- 6,000 a year, for a walking robot that has one in each foot.
- It joins two leg bars to the foot. The legs pitch on it; the foot rolls about its long axis.
- Datum: its centre, x along it, z up. The floor is at z −7.5.
- Legs: 3 mm pins along y at x ±20.5. Each leg's fork is 9.6 wide along x, its slot about 2.6 wide and closed 5.3 above the pin. The legs tilt ±14°.
- Foot: end walls with inner faces at x ±39.8 at the axis, each with a 4.1 mm hole on it.
- In these holes run two journals, 3.9 across, screwed in from outside by M2 threads 3 long. Their shoulders must seat on this part.
- Load: 4.7 N, shared by the two pins. Dry indoor use.

The part must be thin at the legs and round at its ends. Striking a round steel rod flat between its ends gives both in one blow. But a 4.8 mm rod has a section of 18.1 mm², so at 2.2 mm thick it can spread to 18.1/2.2 = 8.2 mm, which would hit the end of a tilted leg's slot. The edges are therefore trimmed after the blow to the outline drawn, 7 mm high. That is still little waste.

The flat is 2.2 mm thick, for the slots, and 7 mm high. With a leg tilted 14°, the bar's edge reaches 3.5/cos 14° + 4.8 × tan 14° = 4.8 mm above the pin, 0.5 mm short of the slot's end. The 3.1 mm pin holes leave 1.95 mm above and below.

Strength isn't the limit. Bending at a pin, 20.4 mm from the middle of the foot's wall, is 2.35 N × 20.4 mm = 48 N mm, about 3 MPa. Steel is there for the threads.

The ends are 4.8 mm round, which leaves 1.4 mm round the M2 thread. They are ground to 78.8 mm overall, 0.4 mm clear of each foot wall. A relief 0.5 mm deep at each mouth lets the journal's shoulder seat. Nickel keeps off rust.

The part in build123d (millimetres):

```python
"""Ankle bar."""

from build123d import *

BASE = (Align.CENTER, Align.CENTER, Align.MIN)
HIPS = REAR_HIP, FRONT_HIP = -19.5, 21.5
HIP_PITCH = FRONT_HIP - REAR_HIP
PIN_HOLE = 3.1
BAR_L, BAR_END_D, BAR_H, BAR_T = 78.8, 4.8, 7, 2.2
BAR_ROUND_X, BAR_FLAT_X, BAR_FULL_X = 36, 33, 27
BAR_TAP = 3.7
BAR_DRILL = 4.4
BAR_RELIEF = (2.1, 0.5)  # clears the end of the rolled thread, so that the shoulder seats
M2 = 2
M2_PITCH = 0.4


def drilled(d, depth, tap=0, tap_depth=0):
    """A blind hole along +z with its drill point, and the thread at its major diameter."""
    with BuildPart() as hole:
        Cylinder(d / 2, depth, align=BASE)
        with Locations((0, 0, depth)):
            Cone(d / 2, 0, 0.3 * d, align=BASE)
        if tap:
            Cylinder(tap / 2, tap_depth, align=BASE)
    return hole.part


def ankle_bar_blank(stock=0):
    """Round rod, struck flat between its ends."""
    end, half = BAR_L / 2 + stock, BAR_END_D / 2
    with BuildPart() as bar:
        with BuildSketch() as rod:
            Polygon((0, 0), (end, 0), (end, half), (BAR_FLAT_X, half), (BAR_FULL_X, BAR_H / 2), (0, BAR_H / 2), align=None)
            fillet(rod.vertices().group_by(Axis.Y)[-1].sort_by(Axis.X)[-1], 20)
            mirror(about=Plane.YZ)
        revolve(axis=Axis.X)
        with BuildSketch():
            Polygon((-BAR_FLAT_X, BAR_T / 2), (BAR_FLAT_X, BAR_T / 2), (BAR_ROUND_X, BAR_H / 2), (BAR_ROUND_X, BAR_H), (-BAR_ROUND_X, BAR_H), (-BAR_ROUND_X, BAR_H / 2), align=None)
            mirror(about=Plane.XZ)
        extrude(amount=BAR_H, both=True, mode=Mode.SUBTRACT)
    return bar.part


with BuildPart() as bar:
    add(ankle_bar_blank())
    with Locations(*[Location((way * HIP_PITCH / 2, 0, 0), (90, 0, 0)) for way in (-1, 1)]):
        Hole(PIN_HOLE / 2)
    with Locations(*[Location((way * BAR_L / 2, 0, 0), (0, -way * 90, 0)) for way in (-1, 1)]):
        add(drilled(M2 - M2_PITCH, BAR_DRILL, M2, BAR_TAP), mode=Mode.SUBTRACT)
        add(drilled(*BAR_RELIEF), mode=Mode.SUBTRACT)

result = bar.part
```
